Dirt that a robot vacuum's roller throws forward must not escape under the front edge of its 169 mm wide mouth, yet crumbs and cables must be able to push in. The part goes on a plastic guard's flat landing, which reaches 5 mm back from a datum line. Upright pegs of 1.6 mm, 1.4 mm long, stand at the middle and 56 mm to either side, 2 mm behind the line along the landing; steel wires of 1 mm cross the part 28 mm to either side, from 3.4 mm behind it. The guard floats: pushed right up, its landing slopes down to the rear by 20°, with the line 10.4 mm above the floor. At work it slopes by 13°, with the line 3 mm above the floor. Floors are gritty and often wet. 300,000 a year.

The gap to the floor has to be closed by something that yields. EPDM stays soft, and water and grit do it little harm.

The strip is 168 mm long and 12 mm wide. At the working slope its rear edge would reach 12 × sin 13° + 0.9 × cos 13° = 3.6 mm down, so it wipes the floor with about 0.6 mm of bend. The flaps are 0.9 mm thick, to bend easily. The 4 mm along the front is a band of 1.3 mm, which holds the strip straight while it is glued.

Five slits make six flaps, so a crumb lifts one and the others stay down. That holds for crumbs of up to 3 − 4 × sin 13° − 1.3 × cos 13° = 0.8 mm, which pass under the glued band. A thicker crumb or a cable must lift the guard as well; whether it does so or is pushed along must be tried on the floor. The two at the wires are 1.6 mm wide and run up to 2.4 mm from the front edge, past the wires. The other three are 1.2 mm wide and end at the band.

Three holes of 2.1 mm give the pegs room for the slope, along which a peg takes 0.8 / cos 20° + 0.8 × cos 20° + 1.4 × sin 20° = 2.08 mm. The fit is close, but the rubber gives. As the pegs lean to the rear in the strip, the holes lie 2.2 mm from its front edge. The back is flat, so the press mould parts there.

The part in build123d (millimetres):

```python
"""Guard lip. Six rubber flaps on a band; it is drawn flat, hanging from z = 0."""

import math
from build123d import *

SIDES = (1, -1)  # right, left
DRAFT = 0.7  # degrees, where a call sets no other; this part is drawn without draft
MOUTH_X = (-78.5, 90.5)
WIRE_OFFSET = 28
LIP_WIDE = 12
LIP_BAND = 4
LIP_THICK = (0.9, 1.3)
LIP_PEG = 2.2
ADD = Mode.ADD
CUT = Mode.SUBTRACT


def pairs(*spots):
    """Each spot, and its mirror image on the left side."""
    return [(side * x, y) for x, y in spots for side in SIDES]


def discs(d, *spots, bore=0):
    with BuildSketch() as sketch:
        with Locations(*(spots or [(0, 0)])):
            Circle(d / 2)
            if bore:
                Circle(bore / 2, mode=CUT)
    return sketch.sketch


def pads(wide, long, *spots, r=0, angle=0):
    """Rectangles about the spots."""
    with BuildSketch() as sketch:
        with Locations(*(spots or [(0, 0)])):
            RectangleRounded(wide, long, r, rotation=angle) if r else Rectangle(wide, long, rotation=angle)
    return sketch.sketch


def rect(x0, x1, y0, y1, r=0):
    return pads(abs(x1 - x0), abs(y1 - y0), ((x0 + x1) / 2, (y0 + y1) / 2), r=r)


def drafted(sketch, start, end, draft=DRAFT, plane=Plane.XY):
    """Solids that rise from the sketch at the height start and narrow toward end."""
    way, solids = math.copysign(1, end - start), []
    for face in sketch.faces():
        solid = Solid.extrude(face.moved(Pos(0, 0, start)), (0, 0, end - start))
        if draft:
            sides = [side for side in solid.faces() if abs(side.normal_at().Z) < 0.5]
            solid = solid.draft(sides, Plane((0, 0, start), z_dir=(0, 0, way)), draft)
        solids.append(solid.moved(plane.location))
    return solids


def rise(sketch, start, end, mode=ADD, draft=DRAFT, plane=Plane.XY):
    """Extrudes a sketch with draft: a wall or boss from its root to its tip."""
    add(drafted(sketch, start, end, draft, plane), mode=mode)


def sink(sketch, start, end, draft=DRAFT, plane=Plane.XY):
    """Cuts a pocket or hole with draft, from its mouth to its floor."""
    add(drafted(sketch, start, end, draft, plane), mode=CUT)


def holes(d, spots, start, end, plane=Plane.XY):
    sink(discs(d, *spots), start, end, 0, plane)


def slab(sketch, start, end, mode=ADD, plane=Plane.XY):
    """Extrudes without draft: plates, low steps and bought parts."""
    rise(sketch, start, end, mode, 0, plane)


LIP_PEG_OFFSETS = [2 * k * WIRE_OFFSET for k in (-1, 0, 1)]

half, (flap, band) = (MOUTH_X[1] - MOUTH_X[0]) / 2 - 0.5, LIP_THICK
with BuildPart() as lip:
    slab(rect(-half, half, -LIP_WIDE, 0, 0.5), -flap, 0)
    slab(rect(-half, half, -LIP_BAND, 0, 0.5), -band, 0)
    slab(pads(1.2, 2 * (LIP_WIDE - LIP_BAND), *[(x, -LIP_WIDE) for x in LIP_PEG_OFFSETS], r=0.5), -band, 0, CUT)
    slab(pads(1.6, 2 * (LIP_WIDE - 2.4), *pairs((WIRE_OFFSET, -LIP_WIDE)), r=0.7), -band, 0, CUT)
    holes(2.1, [(x, -LIP_PEG) for x in LIP_PEG_OFFSETS], -band, 0)

result = lip.part
```
